In a rotary table, this hub joins the worm wheel and the locking discs to the spindle. Distances run backwards from the main bearing's rear face.

- **Main bearing:** press on its inner ring, bore 120 mm; the outer ring starts at 148 mm diameter.
- **Spindle:** shrink seat 55.03 mm, from 0 to 40 mm; 54.6 mm behind that.
- **Worm wheel:** bore 80 mm, from 35 to 59 mm, shrunk on from behind. Six M8 screws and two 8 mm dowels on a 100 mm circle pass through wheel and hub into the spindle.
- **Locking discs:** the first lies at 113.2 mm. Their bore is 55.6 mm, and they may be gripped out to 80 mm diameter.
- **Home dog:** 16 mm wide, 12 mm high, from 3 to 33 mm, with its top 73 mm from the axis. One M5 screw holds it, at 11 mm, beside the track of the home sensor at 25 mm.
- **Torque:** 250 N m from the discs when locked, 240 N m from the wheel when cutting.
- **Quantity:** 300 a year, running in oil.

One turned piece of C45 does three jobs: a flange in front, a wheel seat, and a barrel that reaches back to the discs.

- **Flange:** 130 mm across, so it bears on the inner ring in a band 4 mm wide and stays 9 mm clear of the outer one. It is 35 mm long, up to the wheel.
- **Wheel seat:** 80.03 mm for a shrink fit. The barrel behind is 79.6 mm, so the wheel slides over it freely. A relief at the shoulder lets the seat be ground to its end.
- **Dog slot:** 16 mm wide, with its floor 61 mm from the axis, which puts the 12 mm dog's top at 73. It lies between two wheel screws.
- **Disc end:** twelve M6 threads on a 68 mm circle. For 250 N m at a friction of 0.1, as the faces are oily, each screw must clamp with 250 / (0.034 x 12 x 0.1) = 6.1 kN. An M6 of class 8.8, fully tightened, gives about 9 kN.

Through those threads the barrel sees about 4 MPa of shear: 250,000 x 39.8 / 2.65 million mm⁴.

The model, in build123d:

```python
"""Wheel hub. z runs forward along the axis; the main bearing's rear face lies at z = -33."""

from math import cos, hypot, radians, sin
from build123d import *

CENTRE = 160
G14, G12 = 13.16, 20.96  # pipe threads G1/4 and G1/2
PITCH = {4: 0.7, 5: 0.8, 6: 1, 8: 1.25, 12: 1.75, G14: 1.337, G12: 1.814}
CLEAR = {4: 4.5, 5: 5.5, 6: 6.6, 8: 9, 12: 13.5}
TAP = {4: 10, 5: 12, 6: 15, 8: 18, 12: 25, G14: 12.5}  # depth of blind threads
TIGHT = 0.015
POSE = 20
MAIN_W = 25
MAIN_X = -8
HUB_X, LAND_R, STEM_R, BARREL_R = MAIN_X - MAIN_W, 65, 27.5, 40
WHEEL_SEAT = BARREL_R + TIGHT
HUB_BOLTS = (50, 6, 30)
HUB_PINS = (50, 2, 60)
DISC_BOLTS = (34, 12, 0)
CLAMP_X = -146
RUNNING = 0.2
DISC_X = CLAMP_X - RUNNING
WORM_X = -80
WHEEL_W = 24
WHEEL_X = WORM_X + WHEEL_W / 2
DOG_X, DOG_SEAT, DOG_SLOT, DOG_SCREW = -51, 61, 16, Pos(0, -7)  # the dog lies in a slot, with its screw beside the sensor's track


def relief(radius, shoulder, way=-1, depth=0.4, width=3):
    return radius - depth, radius + 1, *sorted((shoulder, shoulder + width * way))


def plain(radius, start, end, chamfer=0.5):
    return [(radius, start, chamfer), (radius, end, chamfer)]


HUB = ([(BARREL_R - 0.2, DISC_X, 0.5), (BARREL_R - 0.2, WHEEL_X - WHEEL_W - 2), (WHEEL_SEAT, WHEEL_X - WHEEL_W), (WHEEL_SEAT, WHEEL_X), (LAND_R, WHEEL_X, 0.5), (LAND_R, HUB_X, 0.5)],
       plain(STEM_R, DISC_X, HUB_X))
HUB_GROOVE = relief(BARREL_R, WHEEL_X)
ON_AXIS = Plane((0, 0, CENTRE), x_dir=(0, 1, 0), z_dir=(1, 0, 0)).location
ON_TABLE = ON_AXIS * Rot(0, 0, POSE)
ON_DOG = ON_TABLE * Pos(-DOG_SEAT, 0, DOG_X) * Rot(0, -90, 0) * Rot(0, 0, 90)
FLIP = Rot(180, 0, 0)


def circle(bolts):
    radius, count, first = bolts
    return [(radius * cos(a), radius * sin(a)) for a in (radians(first + 360 * k / count) for k in range(count))]


def spots(frame, places, z=0, turn=Rot()):
    return [frame * Pos(u, v, z) * turn for u, v in places]


def chamfered(outline):
    """The corners of a turned outline, with each chamfer as two of them."""
    points = []
    for k, (r, z, *size) in enumerate(outline):
        if not any(size):
            points.append((r, z))
            continue
        for near_r, near_z, *_ in (outline[k - 1] if k else outline[-1], outline[(k + 1) % len(outline)]):
            step = size[0] / hypot(near_r - r, near_z - z)
            points.append((r + (near_r - r) * step, z + (near_z - z) * step))
    return points


def section(outside, bore=None):
    bore = bore or [(0, outside[0][1]), (0, outside[-1][1])]
    return Face(Wire.make_polygon([(r, 0, z) for r, z in chamfered(outside + bore[::-1])]))


def band(r0, r1, z0, z1):
    return section(plain(r1, z0, z1, 0), plain(r0, z0, z1, 0))


def core_size(d):
    return round((d - PITCH[d]) * 10 + 0.01) / 10


def tapped(d, places, depth=None):
    depth = depth or TAP[d]
    with Locations(*places):
        Hole(d / 2, depth)
        Hole(core_size(d) / 2, depth + 3 * PITCH[d])


with BuildPart() as hub:
    revolve(section(*HUB), Axis.Z)
    revolve(band(*HUB_GROOVE), Axis.Z, mode=Mode.SUBTRACT)
    with Locations((-DOG_SEAT, 0, WHEEL_X)):
        Box(10, DOG_SLOT, LAND_R, align=(Align.MAX, Align.CENTER, Align.MIN), mode=Mode.SUBTRACT)
    for bolts, d in ((HUB_BOLTS, CLEAR[8]), (HUB_PINS, 8)):
        with PolarLocations(*bolts):
            Hole(d / 2)
    tapped(6, spots(Pos(), circle(DISC_BOLTS), DISC_X, FLIP))
    tapped(5, [ON_TABLE.inverse() * ON_DOG * DOG_SCREW])

result = hub.part
```
